In a prosthetic elbow this part holds a bearing, a roller clutch and a planetary stage on one axis between a strain wave gear and its motor. Counted from the gear ring's face, it must locate a 16 by 5 mm bearing at 1.5 to 6.5, a hardened clutch ring of 32 mm at 6.5 to 10.5, a planet carrier of 28 mm turning at 10.7 to 13.7, a ring gear of 40 mm at 14 to 18, whose planets sweep 34 mm across at 13.8 to 17.8, and at 19 the motor, with a 1 mm long spigot of 40 mm, a 53 mm flange and six M2 screws on a 49 mm circle at 15°. It also clamps the gear ring into a 60 mm bore with twelve M3 screws on 54 mm, clears the flexing gear cup of 43 mm that ends level with the ring, and takes 175 N outward from each of three clutch rollers; ten are made a year.

Clutch, planets and motor only run well if their seats share an axis, so I turn this from 7075 aluminium and bore the 16, 32 and 40 mm seats in one chucking. They widen toward the motor, and everything goes in from that side.

A flange 3.5 mm thick fits the 60 mm bore and presses on the gear ring. The body above it is 53 mm across, like the motor's flange. The twelve screws stand partly inside that diameter, so I cut 8 mm pockets down to the flange for their heads. The pockets still leave 7 mm of metal round the clutch ring, which backs it against the rollers, and 3 mm round the ring gear. The motor's threads fall midway between pockets, with 2 mm of wall toward these and 1 mm toward the outside. On the gear side a recess, 45 mm across and 0.6 deep, keeps clear of the flexing cup.

CAD program (build123d, mm):

```python
"""Clutch housing. Z points to the motor; the gear ring's face, from which the brief counts, lies at Z = 6.5."""

from math import cos, radians, sin
from types import SimpleNamespace as Sizes
from build123d import *

PITCH = {2: 0.4, 2.5: 0.45, 3: 0.5, 4: 0.7, 5: 0.8}
CLEAR = {2: 2.2, 2.5: 2.7, 3: 3.4, 4: 4.5, 5: 5.5}
LEAD_IN = 0.3
SLIP = 0.04
PRESS = 0.01
GEAR_17 = Sizes(size=17, ratio=50, torque=16, od=60, w=6.5, pcd=54, n=12, hole=3.5, screw=3, low=-21.4, pd=43.18, boss=27.2, boss_t=3.6, bore=10,
                boss_pcd=19, boss_hole=5.5, boss_screw=5, screw_l=12, top=11.1, hub=18.8, shaft=8, set=3, grams=(75, 30, 45))
ROTOR_BEARING = (8, 16, 5)
STATOR_D = 40
MOTOR_FLANGE_D = 53
MOTOR_PCD = 49
MOTOR_CLOCK = 15
PLANET_Z = 20.3
ELBOW_MOTOR_Z = 25.5
CLUTCH_Z = 13
CLUTCH_D = 32
CLUTCH_FLANGE_Z = 10
DOWN = (Align.CENTER, Align.CENTER, Align.MAX)
Z = Vector(0, 0, 1)


def at(x, y, z, way=Z, along=None):
    """A place whose own Z points that way."""
    return Location(Plane((x, y, z), x_dir=along, z_dir=way))


def polar(r, angle):
    return r * cos(radians(angle)), r * sin(radians(angle))


def bolt_circle(d, z, count=6, start=0, way=Z):
    return [at(*polar(d / 2, start + 360 * k / count), z, way) for k in range(count)]


def chamfered(section):
    """(radius, z) corners of a half section given as (diameter, z) or (diameter, z, chamfer)."""
    spots, out = [Vector(s[0] / 2, s[1]) for s in section], []
    for k, (s, p) in enumerate(zip(section, spots)):
        out += [p + (q - p).normalized() * s[2] for q in (spots[k - 1], spots[(k + 1) % len(spots)])] if len(s) > 2 else [p]
    return [(p.X, p.Y) for p in out]


def turned(section, mode=Mode.ADD):
    with BuildSketch(Plane.XZ) as half:
        with BuildLine():
            Polyline(*chamfered(section), close=True)
        make_face()
    revolve(half.sketch.faces(), Axis.Z, mode=mode)


def holes(places, d, depth, mode=Mode.SUBTRACT):
    with Locations(*places):
        Cylinder(d / 2, depth, align=DOWN, mode=mode)


def tapped(places, d, depth):
    """Blind threads, with the tap drill three pitches deeper."""
    holes(places, d, depth)
    holes(places, d - PITCH[d], depth + 3 * PITCH[d])


def motor_screws(z):
    return bolt_circle(MOTOR_PCD, z, 6, MOTOR_CLOCK)


CAM_SEAT = ROTOR_BEARING[1] - PRESS
CLUTCH_HOUSING = [(45, GEAR_17.w), (GEAR_17.od - SLIP, GEAR_17.w, LEAD_IN), (GEAR_17.od - SLIP, CLUTCH_FLANGE_Z), (MOTOR_FLANGE_D, CLUTCH_FLANGE_Z), (MOTOR_FLANGE_D, ELBOW_MOTOR_Z),
                  (STATOR_D, ELBOW_MOTOR_Z, LEAD_IN), (STATOR_D, PLANET_Z + 0.2), (CLUTCH_D, PLANET_Z + 0.2, 1.4), (CLUTCH_D, CLUTCH_Z), (CAM_SEAT, CLUTCH_Z, LEAD_IN),
                  (CAM_SEAT, CLUTCH_Z - ROTOR_BEARING[2]), (13.6, CLUTCH_Z - ROTOR_BEARING[2]), (13.6, GEAR_17.w + 0.6), (45, GEAR_17.w + 0.6)]

with BuildPart() as housing:
    turned(CLUTCH_HOUSING)
    holes(bolt_circle(GEAR_17.pcd, CLUTCH_FLANGE_Z, GEAR_17.n), CLEAR[3], 4)
    holes(bolt_circle(GEAR_17.pcd, ELBOW_MOTOR_Z, GEAR_17.n), 8, ELBOW_MOTOR_Z - CLUTCH_FLANGE_Z)
    tapped(motor_screws(ELBOW_MOTOR_Z), 2, 6.5)

result = housing.part
```
